This part roofs the electronics of a lock alarm and carries its cells. Datum: centre of the unit's outline at the joint with its floor, x rearward, z up.

- Floor: 49.2 x 21.8 mm, 4 mm corners, glued on. Its own ear, 7 mm wide and 3 mm thick, rests on the lock's body round the screw at x = 28.6. The board, 1.2 mm thick, must be held down on it.
- Six cells, 11.6 mm across and 5.4 mm long, in a row. Contacts and spring add 3.8 mm to its length, and the whole is centred at x = 2.8; the 6 mm wide contacts rise from the board. Fingers must be able to grip the cells.
- A screwed, padded lid closes the cells; it is opened repeatedly.
- Switch, 5.3 x 8.3 mm, top at z = 7.7, at x = -20.
- A catch hangs in front of the switch, x = -24.8 to -23.1, down to z = 5.
- The lock's tower, at x = -25.1, has two pockets, y = ±(3.5 to 9.3), z = -0.7 to 3, at least 2.3 mm deep outside y = ±6.4. One M2.5 screw at x = 28.6.
- Cover: 24.2 mm clear width, but only 22.4 mm between its screw bosses at x = -11.4, and 8.6 mm between those on either side of the M2.5 screw.
- Spray; tools without side movements. 100,000 a year.

One ABS moulding can do all of this if every shape draws up or down. Walls and roof are 1.2 mm, and six ribs under the roof press on the board.

The cell well is 36.2 x 11.9 mm inside and only 5 mm high, so the cells stand 6.6 mm proud for the fingers. Its 1.8 mm walls give the lid's pad a rim to seal on. Screws straight into ABS would wear out with each change of cells, so two bosses, 5.2 mm across, take heat-set brass inserts for M1.6.

At the front the box is only 4.6 mm high, which lets the catch pass over it. The switch stands in a close-fitting opening and is glued in all round, so the roof stays tight.

Two toes, 2.4 mm wide and 3 mm high, hook about 1.9 mm into the tower's pockets. With them, a single screw through a 2 mm thick ear at the rear holds the unit.

CAD program (CadQuery, mm):

```python
"""Battery box. The origin lies 37.9 mm in front of the brief's datum, at the same height."""

from math import radians, tan
import cadquery as cq

WIDTH = 28
SEAM_X = 12.5
DRAFT = 0.6
EAR_X = 66.5
EAR_D = 7
SCREW_HOLE_D = 2.9
CASE_X, CASE_L, CASE_W, CASE_R, CASE_WALL, CASE_RIB_PITCH = 37.9, 49.2, 21.8, 4, 1.2, 17
BOARD_T = 1.2
BOX_H = 7.5
STEP_H = 4.6
EAR_T = 2
TOE_Y = 7.6
TOE_T = 3
SWITCH_X = 17.9
SWITCH_W = 5.3
SWITCH_L = 8.3
CELL_D = 11.6
CELL_X = 40.7
WELL_L, WELL_W, WELL_H, WELL_WALL = 36.2, CELL_D + 0.3, 5, 1.8
LID_SCREW_PITCH = 18.4
INSERT_D = 2.6
INSERT_L = 4
LID_BOSS_D, LID_PILOT_L = 2 * INSERT_D, INSERT_L + 2
LID_SCREWS = [(0, side * LID_SCREW_PITCH / 2) for side in (-1, 1)]
CONTACT_W = 6


def lean(height, angle=DRAFT):
    return height * tan(radians(angle))


def rounded_rect(length, width, radius):
    return cq.Sketch().rect(length, width).vertices().fillet(radius)


def core(plan, mouth, floor, draft, radius=0.6):
    """A drafted pocket from the height of its mouth to that of its floor, with the floor's edge rounded."""
    return (
        cq.Workplane("XY", origin=(CASE_X, 0, mouth))
        .placeSketch(plan)
        .extrude(floor - mouth, taper=draft)
        .faces(">Z" if floor > mouth else "<Z")
        .edges()
        .fillet(radius)
    )


def case_plan(inset=0):
    return rounded_rect(CASE_L - 2 * inset, CASE_W - 2 * inset, CASE_R - inset)


def ear():
    root = EAR_X - CASE_X - CASE_L / 2 + 0.5
    return (
        cq.Workplane("XY", origin=(EAR_X, 0, 0))
        .moveTo(0, -EAR_D / 2)
        .threePointArc((EAR_D / 2, 0), (0, EAR_D / 2))
        .hLine(-root)
        .vLine(-EAR_D)
        .close()
        .moveTo(0, 0)
        .circle(SCREW_HOLE_D / 2)
        .extrude(EAR_T)
    )


def step(inset=0):
    # the box's front ducks under the cover's catch
    front = SWITCH_X - SWITCH_W / 2 - 0.1 + inset
    return cq.Workplane("XY", origin=(front - CASE_L / 2, 0, STEP_H - inset)).box(
        CASE_L, WIDTH, BOX_H, centered=(True, True, False)
    )


def box_room():
    # under the box's roof; six ribs hold the board down, and the lid's bosses hang into it
    roof = cq.Workplane("XY", origin=(CELL_X, 0, BOX_H))
    ribs = roof.rarray(CASE_RIB_PITCH, CASE_W - 2.2, 3, 2).rect(1.1, 2).extrude(BOARD_T - BOX_H, taper=DRAFT)
    bosses = roof.pushPoints(LID_SCREWS).circle(LID_BOSS_D / 2).extrude(WELL_H - LID_PILOT_L - 1, taper=DRAFT)
    return (
        core(case_plan(CASE_WALL), 0, BOX_H - CASE_WALL, DRAFT, 0.3)
        .cut(step(CASE_WALL))
        .cut(ribs)
        .cut(bosses)
    )


# it roofs the board; two toes and an ear hold the module
box = (
    cq.Workplane("XY", origin=(CASE_X, 0, 0))
    .placeSketch(case_plan())
    .extrude(BOX_H, taper=DRAFT)
    .cut(step())
    .union(ear())
)
toes = (
    cq.Workplane("XY", origin=(SEAM_X + 0.6, 0, 0))
    .pushPoints([(0, -TOE_Y), (0, TOE_Y)])
    .rect(4.4, 2.4)
    .extrude(TOE_T)
)
lid_bosses = (
    cq.Workplane("XY", origin=(CELL_X, 0, 0))
    .pushPoints(LID_SCREWS)
    .circle(LID_BOSS_D / 2 + lean(BOX_H))
    .extrude(BOX_H + WELL_H, taper=DRAFT)
)
# the well ends below the cells' middle, so that fingers can grip them
well = (
    cq.Workplane("XY", origin=(CELL_X, 0, BOX_H))
    .placeSketch(rounded_rect(WELL_L + 2 * WELL_WALL, WELL_W + 2 * WELL_WALL, 2))
    .extrude(WELL_H, taper=DRAFT)
)
box = box.union(toes).union(lid_bosses).union(well)

rim = cq.Workplane("XY", origin=(CELL_X, 0, BOX_H + WELL_H))
well_room = rim.placeSketch(
    rounded_rect(WELL_L + 2 * lean(WELL_H), WELL_W + 2 * lean(WELL_H), 0.7)
).extrude(-WELL_H, taper=DRAFT)
pilots = rim.pushPoints(LID_SCREWS).circle(INSERT_D / 2).extrude(-LID_PILOT_L, taper=DRAFT)
box = box.cut(well_room).cut(pilots).cut(box_room())

# for the contacts and the switch, which is glued in all round
contact_slots = (
    cq.Workplane("XY", origin=(CELL_X, 0, BOX_H))
    .pushPoints([(-(WELL_L - 1) / 2, 0), ((WELL_L - 1) / 2, 0)])
    .rect(1, CONTACT_W + 0.3)
    .extrude(STEP_H - CASE_WALL - BOX_H)
)
switch_slot = (
    cq.Workplane("XY", origin=(SWITCH_X, 0, BOX_H))
    .rect(SWITCH_W + 0.2, SWITCH_L + 0.2)
    .extrude(STEP_H - CASE_WALL - BOX_H)
)

result = box.cut(contact_slots).cut(switch_slot)
```
